- Shuts in the battery on the front of a small robot and is the face that people see. It shows a heartbeat line that cannot rub off.
- Datum: the trunk's front plate. Depth d forward, z up from the hip axes, x from the middle, in mm.
- Three tapped M2 posts end at d 20: x ±37, z 83.5, and x 0, z 21.
- Battery: 96 wide, 35 high, centred at z 60, front face at d 17.5, with 2 mm of foam before it.
- On the left, two 3.5 mm cores leave the pack for a fitted connector of 15.7 x 8.2. On the right, thin cores end in a 9.9 x 4.8 plug. Both leave near z 55, d 5. Where they cross the cover, a turn of spiral wrap keeps them off its edges.
- Arms sweep beyond x ±65. Hip brackets turn in front of the plate, 11 in radius round x ±33, z 0.
- Teachers remove it with a screwdriver; pupils handle it. 1,000 a year.

The cover is 1 mm aluminium 5052-H32, laser-cut, milled and bent. The heartbeat is a groove 1 mm wide and 0.4 mm deep, milled into the outer face while the sheet is flat, so it needs no print and cannot wear off. Black paint in the groove makes it show, and lies below rubbing hands. A slot cut right through would let a pin through to the battery: only the foam would be in the way, and the soft lithium cells lie 2.5 mm behind the face. The groove leaves 0.6 mm of aluminium. To drive a 0.6 mm pin through that takes about π x 0.6 x 0.6 mm² x 140 N/mm² = 160 N, and a pin 25 mm long buckles well before.

The face rests on the three posts at d 20, which leaves 0.5 mm beyond battery and foam. Each side folds back in two bends, of 40° and 50°, to a wall at x ±60, inside the arms' sweep. The walls stop 0.5 mm short of the trunk plate, so the posts set the position and not the edges.

Each wall has a slot of 26 x 5.5 mm. The small plug on the right passes through it. The large connector on the left cannot, so a 4 mm slit opens that slot to the wall's edge and the 3.5 mm cores are laid in from there.

The lower edge rises from z 13 in the middle to z 31 at the corners, which keeps it about 13 mm from the hip brackets. The top edge has a V at the neck.

CAD program (CadQuery, mm):

```python
"""Chest cover. Lies on its face, with y up from the hip roll axes; +x is the robot's right."""

import math
import cadquery as cq

T = 1.0
BEND_R = 1.0
SETBACK = BEND_R + T  # from the outside corner of a square bend to its flat
RELIEF = 0.6  # radius of the notch where a bend ends
CORNER_R = 1.0
SCREW_HOLE = 2.2
SIDE_X = 60.0
CHEST_POST_L, CHEST_FACET = 20.0, 40.0
CHEST_X, CHEST_CORNER_Z, CHEST_TIP_Z = 48.0, 31.0, 13.0
CHEST_NOTCH_X, CHEST_NOTCH_Z, CHEST_ROOF_X = 24.0, 84.0, 29.0
POST_X, POST_HIGH_Z, CHEST_POST_Z = 37.0, 83.5, 21.0
CHEST_POSTS = [(-POST_X, POST_HIGH_Z), (POST_X, POST_HIGH_Z), (0, CHEST_POST_Z)]
PULSE_Z, PULSE_ENDS, PULSE_STEP, PULSE_H, PULSE_W = 61.0, (-30.0, 35.0), 5.0, 8.5, 1.0
PULSE_DEPTH = 0.4  # the metal left under the groove keeps pins off the battery
COVER_TOP, COVER_BOTTOM, COVER_GAP = 93.5, 35.0, 0.5
COVER_SIDE_TOP = COVER_TOP - T - COVER_GAP
NOTCH_LAND, NOTCH_R = 0.2, 0.4
COVER_SLOT_Z, COVER_SLOT_L, COVER_SLOT_W = 64.0, 26.0, 5.5  # the balance plug passes
LAY_IN = 4.0  # a slit that lets the battery's thick cores into the left slot from the wall's edge


def setback(angle):
    return SETBACK * math.tan(math.radians(angle / 2))


def bend(sheet, start, end, angle):
    """A bend along the edge start-end of the sheet that lies on this plane, folded toward the plane's normal.
    Gives the bend and the plane of the flange, which lies left of the edge: x runs along the edge, and y counts from the outside corner."""
    a, b = sheet.toWorldCoords(start), sheet.toWorldCoords(end)
    along, up = (b - a).normalized(), sheet.zDir
    left = up.cross(along)
    strip = (
        cq.Workplane(cq.Plane(a, along, along.cross(up)))
        .rect((b - a).Length, T, centered=False)
        .revolve(angle, (0, SETBACK, 0), (1, SETBACK, 0))
    )
    corner = a + along * (sheet.origin - a).dot(along) + left * setback(angle)
    normal = up * math.cos(math.radians(angle)) - left * math.sin(math.radians(angle))
    return strip, cq.Plane(corner, along, normal)


def outline(*corners):
    """A sketch through corners (x, y) or (x, y, radius)."""
    sketch = cq.Sketch().face(cq.Wire.makePolygon([cq.Vector(c[0], c[1], 0) for c in corners], close=True))
    for x, y, radius in (c for c in corners if len(c) == 3):
        sketch = sketch.vertices(cq.NearestToPointSelector((x, y, 0))).fillet(radius).reset()
    return sketch


def both_sides(*half):
    """The corners of an outline that is symmetric about x = 0, from those of its +x half."""
    return [*half, *((-c[0], *c[1:]) for c in reversed(half) if c[0])]


def plate(plane, sketch):
    return cq.Workplane(plane).placeSketch(sketch).extrude(T)


def cover_sides(cover, half, angle, depth, bottom, slits):
    """Adds the slanted facet and the slotted side wall at both edges of a cover's face. slits: the sides whose slot is slit open."""
    top, first, second = COVER_SIDE_TOP, setback(angle), setback(90 - angle)
    facet_l = (SIDE_X - half) / math.cos(math.radians(angle))
    wall_l = depth - (SIDE_X - half) * math.tan(math.radians(angle)) - COVER_GAP
    for s in (-1, 1):
        start, end = ((s * (half - first), top), (s * (half - first), bottom))[::s]
        strip, facet = bend(cq.Plane.XY(), start, end, angle)
        flat = outline((-s * top, first), (-s * bottom, first), (-s * COVER_BOTTOM, facet_l - second), (-s * top, facet_l - second))
        cover = cover.union(strip).union(plate(facet, flat))

        start, end = ((-s * top, facet_l - second), (-s * COVER_BOTTOM, facet_l - second))[::s]
        strip, wall = bend(facet, start, end, 90 - angle)
        slot_x, slot_y = -s * COVER_SLOT_Z, wall_l - SETBACK - COVER_SLOT_W / 2
        flat = (
            outline((-s * top, second), (-s * COVER_BOTTOM, second), (-s * COVER_BOTTOM, wall_l, CORNER_R), (-s * top, wall_l, CORNER_R))
            .push([(slot_x, slot_y)])
            .slot(COVER_SLOT_L - COVER_SLOT_W, COVER_SLOT_W, mode="s")
            .reset()
        )
        if s in slits:
            flat = (
                flat.push([(slot_x - s * (COVER_SLOT_L / 2 - COVER_SLOT_W), slot_y + COVER_SLOT_W / 2)])
                .rect(LAY_IN, COVER_SLOT_W, mode="s")
                .reset()
            )
        cover = cover.union(strip).union(plate(wall, flat))
    return cover


def corner_relief(x, side_end, bend_at, inward):
    """The corners of the notch between the bend of a cover's facet at x and that of its roof; the last is where the second bend ends."""
    near, far, bottom = x - NOTCH_LAND, x - NOTCH_LAND - 2 * RELIEF, bend_at + inward * T
    return [(x, side_end), (near, side_end), (near, bottom, NOTCH_R), (far, bottom, NOTCH_R), (far, bend_at)]


x, top, depth = CHEST_X - setback(CHEST_FACET), COVER_TOP - SETBACK, CHEST_POST_L + T
relief = corner_relief(x, COVER_SIDE_TOP, top, -1)
edge, crease = relief[-1][0], (SIDE_X - CHEST_X) * math.tan(math.radians(CHEST_FACET))
pulse = [(PULSE_ENDS[0], 0), (-2 * PULSE_STEP, 0), (-PULSE_STEP, PULSE_H), (PULSE_STEP, -PULSE_H), (2 * PULSE_STEP, 0), (PULSE_ENDS[1], 0)]
roof = [(CHEST_NOTCH_X, SETBACK), (edge, SETBACK), (SIDE_X, crease + SETBACK, CORNER_R), (SIDE_X, depth - COVER_GAP, CORNER_R),
        (CHEST_ROOF_X, depth - COVER_GAP, CORNER_R)]

face = (
    outline(*both_sides((0, CHEST_TIP_Z, CORNER_R), (x, CHEST_CORNER_Z), *relief, (CHEST_NOTCH_X, top), (0, CHEST_NOTCH_Z, RELIEF)))
    .push(CHEST_POSTS)
    .circle(SCREW_HOLE / 2, mode="s")
    .reset()
)
cover = plate(cq.Plane.XY(), face)

# the heartbeat is a groove in the outer face, filled with black paint
groove = (
    cq.Workplane("XY")
    .polyline([(-u, PULSE_Z + v) for u, v in pulse])
    .offset2D(PULSE_W / 2, "arc")
    .extrude(PULSE_DEPTH)
)
cover = cover.cut(groove)

cover = cover_sides(cover, CHEST_X, CHEST_FACET, depth, CHEST_CORNER_Z, slits=(-1,))
for s in (-1, 1):
    start, end = ((s * CHEST_NOTCH_X, top), (s * edge, top))[::s]
    strip, flange = bend(cq.Plane.XY(), start, end, 90)
    cover = cover.union(strip).union(plate(flange, outline(*((s * c[0], *c[1:]) for c in roof))))

result = cover
```
